On top of the saw's bridge, a drag chain rolls out and back as the carriage travels. It needs a trough, and so do the loose cables that lead to it from the bridge's right end.

The trough runs over about 4.6 m of the beam and may be split into equal lengths. Its centre line is 96 mm behind the beam's middle; the top is flat to 126 behind it. The chain is 104 wide and 50 high. Its end bracket is 112.4 wide and is held by two M6 screws, 44 apart across the trough, 250 mm right of the beam's centre.

A shelf on the carriage sweeps over the front edge, 65 mm above the beam. The load is a few kilograms per metre, with some splashing. 120 machines a year.

Four equal lengths of 1,150 mm, set 4 mm apart, cover 4,612 mm and are easy to fold and handle. Each is a U in 2 mm DC01 sheet, laser-cut, folded and powder-coated.

Outside it measures 124 mm, so 120 inside: the chain has 8 mm on each side and its end bracket nearly 4. The walls are 50 mm high. They guide the chain's lower run and hold the cables, and pass 15 mm under the carriage's shelf.

Two 6.6 mm holes on the centre line, 900 mm apart, take M6 screws into the flat of the beam's top. A second pair, 44 mm apart and 327 mm from the middle, is for the chain's bracket. Only one length uses it, but all four have it, so there is a single part to make and stock.

The model, in FreeCAD:

```python
"""Chain tray."""

import FreeCAD as App
import Part
from FreeCAD import Vector


def pm(size):
    return (-size, size)


def grid(xs, ys):
    return [(x, y) for x in xs for y in ys]


def row(count, pitch):
    return [(k - (count - 1) / 2) * pitch for k in range(count)]


CLEAR = {3: 3.2, 4: 4.5, 5: 5.5, 6: 6.6, 8: 9, 10: 11, 12: 13.5, 16: 17.5}
TRAY_L = 1150
TRAY_W = 124
TRAY_H = 50
TRAY_T = 2
TRAY_X, TRAY_HOLES = row(4, TRAY_L + 4), pm(450)
ANCHOR_REACH = 50
ANCHOR_HOLES = pm(22)
X_CHAIN_FIXED = 200


def block(length, width, z0, z1, radius):
    """A box along X, centred on the origin in X and Y, with its two long bottom edges rounded."""
    box = Part.makeBox(length, width, z1 - z0, Vector(-length / 2, -width / 2, z0))
    edges = [e for e in box.Edges if abs(e.CenterOfMass.z - z0) < 1e-6 and abs(e.Length - length) < 1e-6]
    return box.makeFillet(radius, edges)


def hole(diameter, z0, z1, spots):
    return [Part.makeCylinder(diameter / 2, z1 - z0, Vector(x, y, z0)) for x, y in spots]


# bends have one thickness inside
outside = block(TRAY_L, TRAY_W, 0, TRAY_H, 2 * TRAY_T)
inside = block(TRAY_L + 2, TRAY_W - 2 * TRAY_T, TRAY_T, TRAY_H + 1, TRAY_T)
part = outside.cut(inside)
part = part.cut(hole(CLEAR[6], 0, TRAY_T, grid(TRAY_HOLES, [0]) + grid([X_CHAIN_FIXED + ANCHOR_REACH - TRAY_X[2]], ANCHOR_HOLES)))

result = part.removeSplitter()
Part.show(result)
```
